- Holds a camera's ring light under the front beam of a robot frame.
- Datum: midpoint between the two beam screws, y toward the robot.
- Beam: flat underside, 76 mm wide, reaching to y = 38. It has two M6 threads at x ±40, y 0.
- Light: 210 mm in diameter, 0.84 kg, centred at y = 147. Its flat top may lie 5 to 15 mm below the beam and has two M6 threads at x ±30, y 60.6. Its screws go in from above.
- The camera looks down through a 40 mm opening at the light's centre, which must stay free.
- The robot shakes the frame at every pick.
- Wet at times.
- Make 30 a year.

The beam and the light have flat, level faces only a few millimetres apart in height, so a plain 6 mm plate joins them without a bend. It is cut by laser from 6061, tumbled to break the edges and anodised against the damp.

The plate is 110 x 100 mm with 8 mm corners and four 6.6 mm holes. It ends at y = 80, and the camera's opening begins at 127, so the view stays free. The light's screw heads stand more than 17 mm behind the beam, where a key reaches them.

The light's weight acts 147 mm from the beam screws: 8.2 N x 147 mm over the 97 x 6 mm left beside their holes is 2.1 MPa. In front of the beam screws the plate runs on for 20 mm and bears on the beam, which keeps the static pull under 40 N a screw.

CAD program (build123d, mm):

```python
"""Light hanger."""

import math
from build123d import *

TUBE = 76
FRAME_REAR = 421
FRAME_FRONT = -800
POST_Y = (FRAME_FRONT + TUBE / 2, FRAME_REAR - TUBE / 2)
LIGHT_AT = (81, -615)
LIGHT_D = 210
LIGHT_BORE = 156
HANGER, HANGER_BOLTS, LIGHT_BOLTS = (110, 100, 6), 80, 60
LIGHT_BOLT_Y = -math.sqrt(((LIGHT_D + LIGHT_BORE) / 4) ** 2 - (LIGHT_BOLTS / 2) ** 2)
HANGER_Y = LIGHT_AT[1] + LIGHT_BOLT_Y - POST_Y[0]  # from the beam's screws to the light's
CLEARANCE = {3: 3.4, 4: 4.5, 5: 5.5, 6: 6.6, 8: 9, 10: 11, 12: 13.5}
CUT = Mode.SUBTRACT
HANGER_HOLES = [(s * apart / 2, y) for apart, y in ((HANGER_BOLTS, 0), (LIGHT_BOLTS, HANGER_Y)) for s in (-1, 1)]

with BuildPart() as hanger:
    with BuildSketch():
        with Locations((0, HANGER_Y / 2)):
            RectangleRounded(*HANGER[:2], 8)
        with Locations(*HANGER_HOLES):
            Circle(CLEARANCE[6] / 2, mode=CUT)
    extrude(amount=HANGER[2])

result = hanger.part
```
